On a stacker's yellow hood, the key switch and the battery gauge sit together in a shallow pocket. A dark plate behind them should make both easy to find.

Coordinates lie in the pocket's floor, in mm:
- the floor is flat and three-cornered, with corners at (-58.6, 8.6), (34.7, 46.3) and (41.4, -53.6), rounded to 20;
- the key switch has a 22 mm threaded neck at (14, -4) and a 28 mm rim;
- the gauge has a 16 mm neck at (-15, 7) and a 20 mm rim;
- both necks pass on through the hood, 3.6 mm of ABS, to nuts behind, and have 20 mm of thread.

It sees fingers, keys and cleaning cloths, but no load. One per truck, 400 a year.

Nothing here needs a mould: the floor is flat and the plate has no load. I laser-cut it from black ABS sheet, the hood's own plastic, coloured right through so that scratches from keys don't show yellow.

The outline follows the pocket's three sides with a 3 mm gap all round, which hides small errors in the hood's forming. Its corners are rounded to 17 mm, so the gap stays even there too.

The sheet is 2 mm thick. With the hood's 3.6 mm the nuts clamp 5.6 mm in all, well within the necks' 20 mm of thread. The switch and gauge hold the plate down between them, so it needs no screws or glue, and with two necks through it, it can't turn.

The holes are 22.5 mm for the key switch and 16.5 mm for the gauge, each 0.5 mm wider than its neck. A 16 mm hole would fit the gauge's neck with nothing left for the laser's scatter. The hood's hole behind the gauge is 16 mm, and I ask the hood's designer to open it to 16.5 mm too. The rims cover both edges and stand 7 mm apart.

The part in build123d (millimetres):

```python
"""Key bezel."""

from build123d import *

X, Y, Z = Vector(1, 0, 0), Vector(0, 1, 0), Vector(0, 0, 1)
HUNG = (Align.CENTER, Align.CENTER, Align.MAX)
BEZEL = [(-52, 8), (32, 42), (38, -48)]  # corners of the key bezel, before rounding
BEZEL_T, KEY_AT, GAUGE_AT, PANEL_HOLE = 2, (14, -4), (-15, 7), 22.5


def place(x, y, z, up=Z, along=None):
    """A piece's place: its origin, and where its z and x point."""
    return Plane((x, y, z), along or (X if abs(Vector(up).X) < 0.9 else Y), up).location


def holes(d, depth, up, *spots):
    """Plain holes that go in at the spots of a face that looks up."""
    with Locations(*[place(*spot, up) for spot in spots]):
        Cylinder(d / 2, depth, align=HUNG, mode=Mode.SUBTRACT)


def bezel_outline(grow=0):
    with BuildSketch() as outline:
        Polygon(*BEZEL[::-1], align=None)
        fillet(outline.vertices(), 17)
        if grow:
            offset(amount=grow)
    return outline.sketch


with BuildPart() as part:
    extrude(bezel_outline(), BEZEL_T)
    holes(PANEL_HOLE, BEZEL_T, Z, (*KEY_AT, BEZEL_T))
    holes(16.5, BEZEL_T, Z, (*GAUGE_AT, BEZEL_T))

result = part.part
```
